A mower's hatch swings up 66 degrees on two arms, and this is the one on the −x side. Take the hinge axis at the arm's middle plane as datum, with the hatch shut. The hinge is an open trough 6.4 mm wide, reaching 11.2 mm to either side, and the arm moves in a 6 mm slot. Fixed ribs 3.25 mm above the axis close the trough once the arm is in. The hatch's two screw bosses end 1 mm above the axis, 57 and 131 mm behind it and 9 mm inboard. Between them and the hinge a fixed panel ends about 35 mm from the axis, and the arm must pass round that edge. A spring that raises the hatch hooks on 19 mm ahead, 31 mm below and 10 mm outboard. A fixed rib on the inboard side, 2 mm below the axis and 34 mm behind it, ends the swing. Someone pulling the open hatch at its far edge puts 4 N m on each arm. It gets wet, and 10,000 are needed yearly.

The fixed panel edge decides the shape. A straight arm would strike it, so the arm dips under it as a swan neck whose inner curve is an arc of 36.5 mm about the hinge. It then keeps the same gap of just over 1 mm through the whole swing.

The neck is 10.5 mm deep and 4.4 mm thick. At 4 N m the stress is 4,000 / (4.4 × 10.5² / 6) = 49 MPa, which suits glass-filled PA6; it also leaves 0.8 mm to each side of the slot.

Trunnion, stop pin and spring peg are moulded on, so the arm needs no pins or bushes. The 6 mm trunnion drops into its trough from above. The stop pin sits at 34 mm radius, where it meets the rib at 66 degrees. Two 3 mm ears reach inboard to the hatch's bosses; their screw holes run across the mould's pull, so they are drilled in a jig, and so is the 1.5 mm hole through the spring peg.

The part in FreeCAD (millimetres):

```python
"""Left hatch arm, on the -x side. The hinge axis at its middle plane lies at x = -93, y = -139, z = 278; +y is behind, +z is up."""

import math
import FreeCAD as App
import Part
from FreeCAD import Vector


def slope(degrees):
    return math.tan(math.radians(degrees))


def peg(d, z0, z1, draft=0.6):
    """A boss or core pin: diameter d at z0, narrowing toward z1 by the draft (widening, if that is negative)."""
    height = abs(z1 - z0)
    return Part.makeCone(d / 2, d / 2 - height * slope(draft), height, Vector(0, 0, z0), Vector(0, 0, z1 - z0))


def rod(d, z0, z1, at=(0, 0)):
    return Part.makeCylinder(d / 2, z1 - z0, Vector(at[0], at[1], z0))


def rect(x0, x1, y0, y1, z):
    return Part.makePolygon([Vector(x0, y0, z), Vector(x1, y0, z), Vector(x1, y1, z), Vector(x0, y1, z), Vector(x0, y0, z)])


def brick(x0, x1, y0, y1, z0, z1, draft=0):
    """The outline at z0, extruded to z1 and narrowing by the draft."""
    inset = abs(z1 - z0) * slope(draft)
    return Part.makeLoft([rect(x0, x1, y0, y1, z0), rect(x0 + inset, x1 - inset, y0 + inset, y1 - inset, z1)], True, True)


def along_x(shape, y, z):
    """The shape, placed so that its Z runs along X."""
    place = App.Placement(Vector(0, y, z), App.Rotation(Vector(0, 1, 0), 90))
    return shape.transformed(place.toMatrix())


HATCH_OPEN = 66
HINGE, HINGE_X, TRUNNION, TRUNNION_REACH = (-139, 278), 93, 6, 11
ARM_R, ARM_WIDTH, ARM_THICK, ARM_SPOKE = 36.5, 10.5, 4.4, -52  # the hatch's arms together take 8 N m at 49 MPa
ARM_FOOT, ARM_TOP, ARM_EAR, ARM_SCREWS = 276, 288, 3, [(HINGE_X - 9, -82), (HINGE_X - 9, -8)]
STOP_R, STOP_RIB_Z = 34, 276  # a pin on each arm meets a rib under the deck
SPRING_PEG, SPRING_PEG_D, SPRING_PEG_X, SPRING_EYE = (36.5, -121), 5, 103, 1.5  # on each arm: radius and angle
BOSS = {2.9: (6.2, 2.3, 3.2), 3.5: (7.4, 2.8, 3.9), 4.2: (9, 3.4, 4.6)}  # screw: its boss, pilot hole and clearance hole


def from_hinge(radius, degrees):
    return HINGE[0] + radius * math.cos(math.radians(degrees)), HINGE[1] + radius * math.sin(math.radians(degrees))


def angle(r, z):
    return math.degrees(math.asin((z - HINGE[1]) / r))


def on_side(points):
    return [Vector(HINGE_X - ARM_THICK / 2, y, z) for y, z in points]


def arc(*points):
    return [Part.Arc(*on_side(points)).toShape()]


def lines(*points):
    return Part.makePolygon(on_side(points)).Edges


(_, front), (_, rear) = ARM_SCREWS
outer, root = ARM_R + ARM_WIDTH, TRUNNION / 2 - 0.3
at, (peg_r, peg_angle) = from_hinge, SPRING_PEG
crest, stop = at(ARM_R, angle(ARM_R, ARM_TOP)), at(STOP_R, angle(STOP_R, STOP_RIB_Z - TRUNNION / 2) - HATCH_OPEN)

edges = arc(at(ARM_R, ARM_SPOKE), at(ARM_R, -20), crest)
edges += lines(crest, (front + 10, ARM_TOP), (rear + 7, ARM_FOOT + 6), (rear + 7, ARM_FOOT - 0.5), (front - 4, ARM_FOOT - 0.5), at(outer, -14))
edges += arc(at(outer, -14), at(outer, -35), at(outer, -58))
edges += lines(at(outer, -58), at(peg_r + 4.5, -84))
edges += arc(at(peg_r + 4.5, -84), at(peg_r + 4.5, -105), at(peg_r + 4.5, peg_angle - 6))
edges += lines(at(peg_r + 4.5, peg_angle - 6), at(peg_r - 4.5, peg_angle - 6))
edges += arc(at(peg_r - 4.5, peg_angle - 6), at(peg_r - 4.5, -105), at(peg_r - 4.5, -88))
edges += lines(at(peg_r - 4.5, -88), at(root, 190), at(root, ARM_SPOKE + 90), at(ARM_R, ARM_SPOKE))
arm = Part.Face(Part.Wire(edges)).extrude(Vector(ARM_THICK, 0, 0))

pegs = [along_x(peg(TRUNNION, HINGE_X, HINGE_X + way * reach), *p) for p, reach, way in ((HINGE, TRUNNION_REACH, 1), (HINGE, TRUNNION_REACH, -1), (stop, 7, -1))]
ears = [along_x(brick(-ARM_EAR / 2 - 0.07, ARM_EAR / 2 + 0.07, -6, 6, HINGE_X, x - 5, 0.6), y, ARM_FOOT + ARM_EAR / 2) for x, y in ARM_SCREWS]
y, z = at(*SPRING_PEG)
spring_peg = along_x(peg(SPRING_PEG_D, HINGE_X, SPRING_PEG_X + 3.5), y, z)
arm = arm.multiFuse(pegs + ears + [spring_peg]).removeSplitter()

holes = [rod(BOSS[3.5][2], ARM_FOOT - 1, ARM_FOOT + 5, p) for p in ARM_SCREWS]
holes.append(rod(SPRING_EYE, z - 4, z + 4, (SPRING_PEG_X, y)))
arm = arm.cut(holes)

result = arm.mirror(Vector(0, 0, 0), Vector(1, 0, 0))
Part.show(result)
```
